An upright closes each end of a forklift's fork frame, between two level fork bars.

- Datum: the bars' front face and the lower bar's bottom edge.
- Bars: 40 thick and 100 high, 508 over their outer edges. Their ends can be welded to.
- Fork hooks reach 14.6 up past the bottom edge and 15 down past the top edge, and must be able to slide by.
- Load guard: a steel strap stands 25 outside the bars' ends. It is held by M12 bolts, 17.5 behind the front face and 322 and 454 up, which reach 20 mm in.
- Behind: the tyres pass close, so nothing may stand behind the bars.
- Load: bending of about 0.7 kN m fore and aft, where it joins the upper bar.
- 80 a year.

The post keeps the two bars from rolling against each other and gives the load guard something to bolt to. A solid S355 flat bar, 25 x 40, does both. The 40 mm side runs fore and aft, flush with the bars front and back, because that is the way it bends: 0.7 kN m on 25 x 40²/6 gives 105 MPa. Laid the other way it would see about 170 MPa and stand clear of the bars' faces.

It is sawn to 476 mm and starts 16 mm inside each outer edge of the bars, so the fork hooks slide past its ends. It overlaps both bars' ends by 84 mm, which gives room for long welds. Square edges would leave no place for them: the post lies flush with the bars, so there is no corner for a fillet, and no bead may stand proud where the forks slide or the tyres pass. So the long edges are bevelled 8 mm at 45° over these 84 mm at each end; the welds fill the bevels that meet the bars and are ground flush.

The bolt holes lie off the middle, so a post bevelled on one side only would fit just one end of the frame. All four long edges are bevelled, and one post serves both ends. The outer bevels stay open and leave the strap a flat 24 mm wide. They raise the stress at the upper bar from 105 to 123 MPa, about a third of the steel's yield strength.

Two M12 threads go right through the 25 mm, enough for the bolts' 20 mm without nuts behind. The root of a weld passes 3.5 mm from the upper one, so that thread is cleared with a tap after welding. Apart from the bevels, nothing else is machined.

The part in OpenSCAD (millimetres):

```openscad
// End post. x = 0 is the bars' front face, with +x to the rear; the lower bar's bottom edge is at z = 410.

$fn = 96;
eps = 0.01;

FORK_FACE = -250;
FORK_T = 45;
BAR_X = FORK_FACE + FORK_T;
BAR_T = 40;
POST_W = 25;
POST_D = 40;
POST_BEVEL = 8;
BAR_TOP = 918;
BAR_SPAN = 508;
BAR_H = 100;
HOOK_STEP = 16;
BAR_BACK = BAR_X + BAR_T;
BAR_BOTTOM = BAR_TOP - BAR_SPAN;
HOOP_W = 45;
HOOP_X = BAR_BACK - HOOP_W / 2;
HOOP_BOLTS_Z = [732, 864];

// Corners to cut from the post's section; inward is the x direction into the post
module bevels() {
    for (side = [[0, 1], [POST_D, -1]], s = [-1, 1]) {
        face = side[0];
        inward = side[1];
        polygon([
            [face - inward * eps, s * (POST_W / 2 + eps)],
            [face + inward * (POST_BEVEL + eps), s * (POST_W / 2 + eps)],
            [face - inward * eps, s * (POST_W / 2 - POST_BEVEL - eps)]
        ]);
    }
}

module post() {
    difference() {
        translate([0, -POST_W / 2, BAR_BOTTOM + HOOK_STEP])
            cube([POST_D, POST_W, BAR_SPAN - 2 * HOOK_STEP]);

        // Weld bevels along both bars' ends, on both sides, so that the post fits either end of the frame
        for (z = [[BAR_BOTTOM + HOOK_STEP - eps, BAR_BOTTOM + BAR_H],
                  [BAR_TOP - BAR_H, BAR_TOP - HOOK_STEP + eps]])
            translate([0, 0, z[0]])
                linear_extrude(z[1] - z[0])
                    bevels();

        for (z = HOOP_BOLTS_Z)
            translate([HOOP_X - BAR_X, 0, z])
                rotate([90, 0, 0])
                    cylinder(d = 12, h = 2 * POST_W, center = true);
    }
}

post();
```
